Wall between a stacker's body and its mast. It closes the body and ties the mast stays to it.

- Datum: y from the truck's centre, z from the floor.
- Side plates: inner faces at y = ±454, lower edges at z = 75.
- Deck above: underside at z = 1,057 out to y = ±388, then falling at 24°.
- The cross beam meets the front face up to z = 115, from y = ±200 to ±352. A floor plate meets the back at z = 365 to 377.
- Two mast stays meet the front face at y = ±332 to ±347, z = 115 to 738. A full load pulls each forwards with about 10 kN at z = 687 and pushes it back equally at z = 230. Webs stand behind them, below the floor plate.
- Mast cables pass at y = ±330, z = 985, in split inserts of 90 x 56 mm with 15 mm corners.
- A 15 mm hose passes at y = 16, z = 220, and a 5 mm lead at y = 130, z = 166. Both use grommets for 60 mm holes.
- Inserts and grommets suit 6 mm sheet.
- Dry indoor use; 200 a year.

One flat plate can do all of this, so the wall is laser cut from 6 mm S355 and welded in. The thickness suits the grommets and inserts. The steel is chosen for the stays' pull, which enters along 623 mm of each stay.

The outline is 908 mm wide and fits between the side plates. Its top follows the deck 1 to 2 mm below it, so the deck can be screwed down without rocking on the wall. The lower edge stops at z = 75, level with the side plates, and overlaps the cross beam by 40 mm for the weld.

The cable windows keep 15 mm corners, as the inserts need. Hose and sensor lead get equal 60 mm holes, so one grommet serves both. The wall is too large to tumble, so its edges are broken by hand, 0.25 mm.

Above the floor plate no web backs the stays. The bending there should be measured under a proof load.

CAD program (CadQuery, mm):

```python
"""Front wall."""

import math
import cadquery as cq

HAND_BREAK = 0.25


def tan(a):
    return math.tan(math.radians(a))


BODY_Y = 460
WALL = 6
INSIDE_Y = BODY_Y - WALL
SILL_Z = 75
DECK_Z = 1060
DECK_Y = 388
DECK_T = 3
SHOULDER_ANGLE = 24
CABLE_WINDOW = (45, 28, 15)
WALL_HOLE_D = 60
MAST_CABLE_Z = 985
HOSE_HOLE = (16, 220)
WIRE_RISER = (270, 130)
FRONT_HOLES = [HOSE_HOLE, (WIRE_RISER[1], 166)]
OUTER_Y = 330


def wall_outline(foot):
    under = DECK_Z - DECK_T - 1
    shoulder = under - 1 - (INSIDE_Y - DECK_Y) * tan(SHOULDER_ANGLE)
    half = [(INSIDE_Y, foot), (INSIDE_Y, shoulder), (DECK_Y - 3, under)]
    return half + [(-y, z) for y, z in reversed(half)]


a, b, r = CABLE_WINDOW
windows = (
    cq.Workplane("YZ")
    .pushPoints([(-OUTER_Y, MAST_CABLE_Z), (OUTER_Y, MAST_CABLE_Z)])
    .rect(2 * a, 2 * b)
    .extrude(-WALL)
    .edges("|X")
    .fillet(r)
)

front_holes = cq.Workplane("YZ").pushPoints(FRONT_HOLES).circle(WALL_HOLE_D / 2).extrude(-WALL)


def at_window(edge):
    c = edge.Center()
    return abs(c.y) < OUTER_Y + a + 1 and abs(c.z - MAST_CABLE_Z) < b + 1


result = (
    cq.Workplane("YZ")
    .polyline(wall_outline(SILL_Z))
    .close()
    .extrude(-WALL)
    .edges()
    .chamfer(HAND_BREAK)
    .cut(windows)
    .edges("not |X")
    .filter(at_window)
    .chamfer(HAND_BREAK)
    .cut(front_holes)
)
```
